- Two slide switches on the side of a drone, for engine and battery, need a holder that also closes the opening in the body shell behind them.
- Datum: top face of the frame plate at its outer edge, level with the opening's middle. x runs outboard, y along the edge, z up.
- Plate: 3.4 mm holes at x = -5, y = ±17.
- Shell: inner face at about x = 14.5 at the top of the opening, and 13.6 at the bottom. The opening spans y = ±20 and z = -4.5 to 12.
- Inboard, a battery tray's wall stands at x = -10.
- Switches: each 12 × 12 mm and 8 mm high, with the knob outboard and 2 mm leads at the back. They must be reachable from outside.
- A gloved thumb pushes with 20 N.
- Showers and dust, -20 to 40 °C; 100 needed a year.

The box has pockets from one side, lead ways from above and screw holes from below. Sintered PA12 gives all three without a tool, which suits 100 a year.

It is 44 mm long and 13.5 mm high, and its face stands at x = 13, 0.6 to 1.5 mm inside the shell, which leans in toward the bottom. It overlaps the opening by 2 mm at each end. The plate stops short of the shell, so a 3 mm apron hangs outside the plate's edge and covers the opening's lower part.

Each switch slides into a pocket 12 mm deep, flush with the face, and is glued there, as the pocket is 0.2 mm wider and higher than the switch. The way for its leads is only 7 mm wide, so a shoulder of 2.6 mm stays on each side behind the switch and takes the thumb's push. The pockets have a roof, so the leads go in through them ahead of the switch; the ways are open at the top, and the leads come out there. Two 2.3 mm holes, 9 mm deep, take tapping screws through the plate.

The part in build123d (millimetres):

```python
"""Port box, drawn in its place on the drone: the brief's datum is at (114, 40, 19.5)."""

import math
from collections import namedtuple
from build123d import *

SEAM = 32
PORT = (20, 60, 15)
ROOT_H, PLATE_T = 35, 2
DECK = ROOT_H / 2 + PLATE_T
PORT_BOX_X, PORT_BOX_FACE = 105, 127
Bore = namedtuple("Bore", "at out d depth kind")  # kind: through, blind, flat, tap, tap through, ream, seat, sunk
PITCH = {2.5: 0.45, 3: 0.5, 4: 0.7, 5: 0.8, 8: 1.25}
Z = Vector(0, 0, 1)
BASED = (Align.CENTER, Align.CENTER, Align.MIN)
SINK = 2.24  # an ISO 10642 head, in screw diameters


def bores(points, out, d, depth, kind="through"):
    return [Bore(Vector(p), Vector(out).normalized(), d, depth, kind) for p in points]


def rod(a, b, d):
    a, b = Vector(a), Vector(b)
    return Solid.make_cylinder(d / 2, (b - a).length, Plane(a, z_dir=b - a))


def tap_drill_depth(b):
    return b.depth + 3 * PITCH[b.d]


def drill(*tables):
    """Cuts these holes in the piece that is being built."""
    for table in tables:
        add([rod(b.at + b.out * 0.5, b.at - b.out * b.depth, b.d) for b in table], mode=Mode.SUBTRACT)
        for b in table:
            if b.kind == "tap":
                add(rod(b.at, b.at - b.out * tap_drill_depth(b), b.d - PITCH[b.d]), mode=Mode.SUBTRACT)
            if b.kind == "sunk":
                head = SINK * math.floor(b.d) / 2
                add(Solid.make_cone(head, 0, head, Plane(b.at, z_dir=-b.out)), mode=Mode.SUBTRACT)


PORT_Y, PORT_Z, SWITCH = (PORT[0] + PORT[1]) / 2, DECK + 6.5, (12, 12, 8)
SWITCHES_Y, SWITCH_BACK = (PORT_Y + 9, PORT_Y - 9), PORT_BOX_FACE - SWITCH[0]  # engine, battery; flush with the box's face
PORT_SCREWS = bores([(PORT_BOX_X + 4, PORT_Y + s * 17, DECK) for s in (1, -1)], -Z, 2.3, 9, "flat")

with BuildPart() as box:
    with Locations(((PORT_BOX_X + PORT_BOX_FACE) / 2, PORT_Y, DECK)):
        Box(PORT_BOX_FACE - PORT_BOX_X, PORT[1] - PORT[0] + 4, SEAM - DECK + 1, align=BASED)
    with Locations((PORT_BOX_FACE - 1.5, PORT_Y, PORT[2] - 1)):
        Box(3, PORT[1] - PORT[0] + 4, DECK - PORT[2] + 1, align=BASED)
    with Locations(*((PORT_BOX_FACE, y, PORT_Z) for y in SWITCHES_Y)):
        Box(2 * SWITCH[0], SWITCH[1] + 0.2, SWITCH[2] + 0.2, mode=Mode.SUBTRACT)
    with Locations(*((PORT_BOX_X, y, PORT_Z - 2) for y in SWITCHES_Y)):  # ways for the leads
        Box(2 * (SWITCH_BACK - PORT_BOX_X), 7, SEAM, align=BASED, mode=Mode.SUBTRACT)
    drill(PORT_SCREWS)

result = box.part
```
